The control end of a rack power unit's face needs a printed cover sheet that hides the flush heads of seven board posts. From the middle of the case's lower edge, u to the right, v up, there is room from u = 97, where an outlet ends, to 212, where a bracket begins, and from the lower bend at v = 2.4 to the lid at 42.4. Above v = 39.4 the steel has an open notch from u = 98.5 to 100 and another from 207.5 to 209, and outside these it bends back from v = 40. It goes on after the boards, round a readout 20.2 x 16 mm at (128, 24.7), jacks 14 x 16 at (168.5, 30.7) and 18 x 13.2 at (168, 12.2), and a 3 mm lamp at (128, 37.5). The jacks stand 0.4 mm proud of the steel. An 11.5 mm button moves in a 12 mm hole at (149, 24.7), and a pin reaches a reset switch through a 2 mm hole at (110.5, 9). Yearly need: 20,000.

A 0.4 mm polycarbonate film, cut on a steel-rule die and stuck down, comes flush with the jacks' faces. It measures 113 x 39.7 mm, which keeps it 1 mm from the outlet and from the bracket and just under the lid. Its lower corners are rounded to 2.5 mm, because a square corner of film lifts first. The upper two are rounded to 12 mm. At 2.5 mm they could lift even so: they would lie over the notches and the bends, with no flat steel behind them for up to 3.5 mm in from the film's end and 2.7 mm down. A radius of 12 mm clears the notches by at least 0.6 mm and still covers the posts.

Since it is laid on last, it can fit closer than the steel behind it: each window leaves 0.2 mm round the readout or jack and hides the wider gap in the wall. The lamp gets a 3.2 mm hole.

The button's hole is 12 mm, the same as in the steel. A film laid 0.2 mm off narrows the way to 11.8 mm, which the 11.5 mm button still passes. The reset hole is 3 mm over the steel's 2 mm, so a slightly misplaced film still leaves the pin's way open.

CAD program (CadQuery, mm):

```python
"""Overlay."""

import cadquery as cq

LED_D = 3
READOUT_AT, READOUT = (128, 24.7), (20.2, 16)
LOAD_LAMP_AT = (128, 37.5)
RESET_AT = (110.5, 9)
BUTTON_AT = (149, 24.7)
BUTTON_HOLE = 12
NETWORK_AT, NETWORK = (168.5, 30.7), (14, 16)
SERIAL_AT, SERIAL = (168, 12.2), (18, 13.2)
OVERLAY_WINDOWS = [(at, (w + 0.4, h + 0.4)) for at, (w, h) in ((READOUT_AT, READOUT), (NETWORK_AT, NETWORK), (SERIAL_AT, SERIAL))]
OVERLAY_AT, OVERLAY, OVERLAY_T = (154.5, 22.25), (113, 39.7, 2.5), 0.4
OVERLAY_TOP_R = 12  # keeps the upper corners off the notches and bends in the steel
OVERLAY_HOLES = [(LOAD_LAMP_AT, LED_D + 0.2), (RESET_AT, LED_D), (BUTTON_AT, BUTTON_HOLE)]

width, height, corner_r = OVERLAY
overlay = (
    cq.Workplane("XY")
    .center(*OVERLAY_AT)
    .rect(width, height)
    .extrude(OVERLAY_T)
    .edges("|Z and <Y")
    .fillet(corner_r)
    .edges("|Z and >Y")
    .fillet(OVERLAY_TOP_R)
)
for at, size in OVERLAY_WINDOWS:
    overlay = overlay.cut(cq.Workplane("XY").center(*at).rect(*size).extrude(OVERLAY_T))
for at, d in OVERLAY_HOLES:
    overlay = overlay.cut(cq.Workplane("XY").center(*at).circle(d / 2).extrude(OVERLAY_T))

result = overlay
```
